When the tilting display of a care robot reaches its home position, this flag must interrupt the beam of a slotted infrared switch. It is fixed on a flat of the display's pivot, 8.5 mm from the hinge axis, which has an M4 hole 4.5 mm from the pivot's end; with the hinge axis and that hole as datum, the switch's slot lies 5.5 to 9 mm from the hole, away from that end, with its mouth 14 mm and its floor 20 mm from the hinge axis. The flag swings through 165° at 45°/s inside a hood, whose inner wall curves round the hinge axis at 19 mm, and carries no load, in a dry housing, and one per robot makes 300 a year.

An opaque blade on a bracket is all that is needed, so the flag is laser cut from 1.5 mm mild steel and bent once. Tumbling takes off the burrs and zinc keeps it from rusting.

One leg lies on the pivot's flat and has a 4.5 mm hole for an M4 × 6 screw. It starts flush with the pivot's end. The other leg turns away from the hinge axis, 6.5 to 8 mm from the hole, which leaves 1 mm to each side of the slot.

The blade's tip is 18 mm from the hinge axis. It dips 4 mm into the slot and stays 2 mm off the floor. Its corners swing at 18.4 mm, which clears the hood by 0.6 mm. At 8 mm wide, the strip keeps 1.75 mm of metal beside the hole. The bend's inner radius equals the sheet's thickness and leaves room for the screw's head.

The model, in CadQuery:

```python
"""Home flag. Enters the slotted switch when the display is at home.

Drawn at its place in the robot: the hinge axis runs along x at y = 112 and z = 981, the hole is at x = -84, and the blade points down.
"""

import cadquery as cq

PIVOT_Y = 112
PIVOT_Z = 981
PIVOT_HEAD_FLAT = 8.5
HOOD_T = 1.5

CLEARANCES = {3: 3.4, 3.5: 4, 3.9: 4.5, 4: 4.5, 5: 5.5, 6: 6.6, 8: 9}

top = PIVOT_Z - PIVOT_HEAD_FLAT

result = (
    cq.Workplane("XZ", origin=(0, PIVOT_Y, 0))
    .moveTo(-79.5, top)
    .lineTo(-92 + 2 * HOOD_T, top)
    .tangentArcPoint((-2 * HOOD_T, -2 * HOOD_T))
    .lineTo(-92, PIVOT_Z - 18)
    .lineTo(-92 + HOOD_T, PIVOT_Z - 18)
    .lineTo(-92 + HOOD_T, top - 2 * HOOD_T)
    .tangentArcPoint((HOOD_T, HOOD_T))
    .lineTo(-79.5, top - HOOD_T)
    .close()
    .extrude(4, both=True)
    .faces(">Z")
    .workplane(origin=(-84, PIVOT_Y, top))
    .hole(CLEARANCES[4])
)
```
